The outer thigh of a leg brace has a height clamp and a girth wheel side by side, and this part covers both. From a datum on the guide's centre line, x forward, y up, z outward from the base plate: the guide is 25 mm wide, 10.5 mm deep, and runs from y = -68 to 48 mm, with an M3 thread at y = 45 mm. At the same width, its cheeks rise to z = 14.5 mm from y = -45 to -16 mm, the lever pin's ears to z = 23.2 mm from y = -39 to -31 mm, and the posts that the shut lever rests on to z = 21.5 mm from y = -20 to -16 mm. Lugs 2 mm thick and 9 mm wide, at y = -42 and 27 mm, reach out to x = -21.5 and 21.5 mm, with screw heads up to z = 3.7 mm. A loose lever pin, 26 mm long, lies at y = -35, z = 19.2 mm; its lever is 32 mm wide, lies shut up to y = 31 mm with its back at z = 23.5 mm, and opens by 90° to a stop. The wheel, 54 mm across at x = -40 mm, has a rim up to z = 7 mm that the thumb must reach from behind; its hub, with a screw on top, rises to z = 20 mm. At mid-height the plate runs from about x = -63 to 39 mm, with 2.3 mm pilot holes at x = 31, y = -35 and 37 mm. Output is 150 a year.

The wheel's hub and the lever's back set the depth: the face is at z = 23.5 mm, flush with the lever, and its 1.6 mm wall leaves about 2 mm over the hub's screw. Sintered PA12, painted, forms the windows and the hollow without a mould.

At the back, an opening 40 mm wide and 7.5 mm high lets the wheel's rim stand out by about 3.5 mm for the thumb, while the rest of the wheel stays covered. The back slopes in more strongly than the other sides.

The lever's window is 32.6 mm wide, and narrows to 26.6 mm round the pin, which can't slide out. A wall behind the pin stops the open lever, and a scoop 5.5 mm deep gives a finger room at the tip.

A 4 mm flange in front takes the two tapping screws, and an M3 screw on a boss holds the top. A rounded hood below covers the guide to within 4 mm of its mouth.

The part in CadQuery (millimetres):

```python
"""Housing cover."""

from math import cos, radians, sin
import cadquery as cq

M3_CLEAR = 3.4
M3_HEAD = 6.4
SLIP, PLAY = 0.2, 0.5  # between sheets that slide on each other, and where printed or cut edges meet
BAR_T = 6
GUIDE_W = 25
GUIDE_FLOOR = 3
GUIDE_H = 10.5
WEB = 6
CHEEK = (-10, 19)
CHEEK_H = 14.5
EAR = 8
LUG_X = 17
LUG_R = 4.5
LUG_ROOT = 3
THIGH_LUG_T = 2
DISC_FREE = 1.55
DISC_SQUEEZE = 0.3
SHOE_T = 1
CAM_R = 5
CAM_THROW = 0.7
CAM_PAST = 15  # shut, the cam is this many degrees past dead centre
LEVER_L = 66
LEVER_W = 32
LEVER_PIN_L = 26
THIGH_GUIDE = (-68, 48)
THIGH_CAM = -35
THIGH_LUGS = (-42, 27)
COVER_H, COVER_WALL, COVER_TOP = 23.5, 1.6, 1.6
COVER_ROWS = [(0, 0), (10, 0.6), (18, 2.6), (COVER_H, 5.5)]  # height, and how far the sides lean in
COVER_GAP, COVER_BOSS, FLAP_GAP = 0.4, 9.6, 0.3
THIGH_COVER_GRIP = 10.5
THIGH_SCOOP = (30, 13, 5.5)
HOUSING_BACK, HOUSING_FRONT, HOUSING_Y = (-58, -69), 24, (-56, 56)
HOUSING_R = (12, 9, 9, 22)
HOUSING_SLOPE = 3.2
FLANGE_X, FLANGE_Y, FLANGE_T, FLANGE_SCREWS = 39, (-48, 49), 4, [(31, -35), (31, 37)]
BEAD_X, BEAD_L, BEAD_R = 31, 56, 3
NOSE_W, NOSE_END, NOSE_H, NOSE_R = 34, -64, 15, 4  # the hood over the guide's mouth
KNOB_X = -40
KNOB_D = 54
KNOB_RIM = 7
KNOB_MOUTH = 40
BAR_TOP, DISC_H = GUIDE_FLOOR + BAR_T, DISC_FREE - DISC_SQUEEZE
SHOE_Z = BAR_TOP + SHOE_T + 2 * DISC_H  # the upper shoe, which the cam bears on
CAM_CENTRE = (-CAM_THROW * sin(radians(CAM_PAST)), -CAM_THROW * cos(radians(CAM_PAST)))
LEVER_BACK = CAM_CENTRE[1] + CAM_R
PIN_Z = SHOE_Z + SHOE_T + CAM_R - CAM_CENTRE[1]
THIGH_WEB = THIGH_GUIDE[1] - WEB / 2


def outline(corners):
    """A face through corners (x, y, radius)."""
    face = cq.Face.makeFromWires(cq.Wire.makePolygon([cq.Vector(x, y, 0) for x, y, _ in corners], close=True))
    for x, y, radius in corners:
        corner = min(face.Vertices(), key=lambda v: (v.Center() - cq.Vector(x, y, 0)).Length)
        face = face.fillet2D(radius, [corner])
    return face


def counterbored(centres, d, z0, z1):
    """Round cutters from z0 to z1."""
    return cq.Workplane("XY", origin=(0, 0, z0)).pushPoints(centres).circle(d / 2).extrude(z1 - z0)


def cover_plan(inset, back_inset):
    low, high = HOUSING_Y[0] + inset, HOUSING_Y[1] - inset
    front = HOUSING_FRONT - inset
    corners = [(HOUSING_BACK[0] + back_inset, low), (front, low), (front, high), (HOUSING_BACK[1] + back_inset, high)]
    return outline([(x, y, r - inset / 2) for (x, y), r in zip(corners, HOUSING_R)])


def dome(wall=0):
    """A cover's outer body, or with a wall the room in it. The back is drawn in further than the other sides."""
    wires = []
    for z, inset in COVER_ROWS:
        height = z * (1 - COVER_TOP / COVER_H) if wall else z
        plan = cover_plan(inset + wall, HOUSING_SLOPE * inset + wall)
        wires.append(plan.outerWire().moved(cq.Location(cq.Vector(0, 0, height))))
    return cq.Workplane(obj=cq.Solid.makeLoft(wires))


def along(width, near, far, low, high=2 * COVER_H):
    """A box over a stretch that counts from the lever's pin toward its tip."""
    return (
        cq.Workplane("XY")
        .box(width, far - near, high - low, centered=(True, False, False))
        .translate((0, THIGH_CAM + near, low))
    )


def crosswise(y, z, r, length):
    """A cylinder across the cover."""
    return cq.Workplane("YZ", origin=(0, y, z)).circle(r).extrude(length / 2, both=True)


def thigh_cover():
    """A shell that goes on over a guide. The lever lies flush in a window of its face, whose walls keep the pin in."""
    narrow, wide, inside = LEVER_PIN_L + 2 * FLAP_GAP, LEVER_W + 2 * FLAP_GAP, GUIDE_W + 2 * COVER_GAP
    (scoop_y, scoop_r, scoop_depth), hinge = THIGH_SCOOP, EAR / 2 - SLIP
    scoop_z = COVER_H + scoop_r - scoop_depth

    room = (
        dome(COVER_WALL)
        .cut(along(wide + 2 * COVER_WALL, CHEEK[0], hinge, CHEEK_H + COVER_GAP))  # the open lever stops on this
        .cut(along(wide + 2 * COVER_WALL, 0, LEVER_L, PIN_Z))
        .cut(crosswise(scoop_y, scoop_z, scoop_r + COVER_TOP, wide + 2 * COVER_WALL))
        .cut(counterbored([(0, THIGH_WEB)], COVER_BOSS, GUIDE_H, COVER_H))
    )
    guide_room = (
        cq.Workplane("XY", origin=(0, sum(THIGH_GUIDE) / 2, 0))
        .box(inside, THIGH_GUIDE[1] - THIGH_GUIDE[0] + 2 * COVER_GAP, 2 * GUIDE_H)
    )
    return (
        dome()
        .cut(room)
        .cut(along(narrow, -LEVER_BACK, hinge, GUIDE_H))
        .cut(along(narrow, -CAM_R - SLIP, 0, GUIDE_H, PIN_Z))
        .cut(along(wide, hinge, LEVER_L + FLAP_GAP, GUIDE_H))
        .cut(crosswise(THIGH_CAM, PIN_Z, CAM_R + SLIP, narrow))  # room for the cam's swing
        .cut(crosswise(scoop_y, scoop_z, scoop_r, wide))
        .cut(guide_room)
        .copyWorkplane(cq.Workplane("XY", origin=(0, THIGH_WEB, COVER_H)))
        .cboreHole(M3_CLEAR, M3_HEAD, COVER_H - GUIDE_H - THIGH_COVER_GRIP)
    )


def guide_plug(gap, height):
    """The guide's plan with its lugs, grown by gap."""
    width, length = GUIDE_W + 2 * gap, THIGH_GUIDE[1] - THIGH_GUIDE[0] + 2 * gap
    lugs = (
        cq.Workplane("XY")
        .pushPoints([(0, y) for y in THIGH_LUGS])
        .slot2D(2 * (LUG_X + LUG_R + gap), 2 * (LUG_R + gap))
        .extrude(height)
    )
    return (
        cq.Workplane("XY", origin=(0, sum(THIGH_GUIDE) / 2, 0))
        .rect(width, length)
        .extrude(height)
        .edges("|Z")
        .fillet(1 + gap)
        .union(lugs)
        .edges("|Z")
        .filter(
            lambda e: abs(abs(e.Center().x) - width / 2) < 0.01
            and THIGH_GUIDE[0] + 2 < e.Center().y < THIGH_GUIDE[1] - 2
        )
        .fillet(LUG_ROOT - gap)
    )


bead = (
    cq.Workplane("XY", origin=(BEAD_X, sum(y for _, y in FLANGE_SCREWS) / 2, FLANGE_T - 1))
    .slot2D(BEAD_L, 2 * BEAD_R, 90)
    .extrude(BEAD_R + 1)
)
flange = (
    cq.Workplane("XY")
    .box(FLANGE_X - HOUSING_FRONT + 6, FLANGE_Y[1] - FLANGE_Y[0], FLANGE_T, centered=False)
    .translate((HOUSING_FRONT - 6, FLANGE_Y[0], 0))
    .edges("|Z and >X")
    .fillet(10)
    .faces(">Z")
    .edges()
    .fillet(2)
    .union(bead)
    .faces(">Z")
    .edges()
    .fillet(BEAD_R - 0.5)
    .copyWorkplane(cq.Workplane("YZ", origin=(HOUSING_FRONT - 1, 0, 0)))
    .split(keepTop=True)
)

nose = (
    cq.Workplane("XY", origin=(0, NOSE_END + NOSE_W / 2, 0))
    .rect(NOSE_W, NOSE_W)
    .extrude(NOSE_H)
    .edges("|Z")
    .fillet(2 * NOSE_R)
    .faces(">Z")
    .edges()
    .fillet(NOSE_R)
    .cut(dome(COVER_WALL / 2))
    .cut(
        cq.Workplane("XY").box(
            GUIDE_W + 2 * COVER_GAP, -2 * THIGH_GUIDE[0], GUIDE_H, centered=(True, True, False)
        )
    )
)

knob_mouth = (
    cq.Workplane("XY", origin=(KNOB_X - KNOB_D / 2, 0, 0))
    .box(KNOB_D / 2, KNOB_MOUTH, 2 * (KNOB_RIM + PLAY))
)
cover = (
    thigh_cover()
    .union(nose)
    .union(flange)
    .cut(knob_mouth)
    .cut(counterbored(FLANGE_SCREWS, M3_CLEAR, 0, FLANGE_T))
    .cut(guide_plug(COVER_GAP, 2 * THIGH_LUG_T + COVER_GAP))
)

result = cover
```
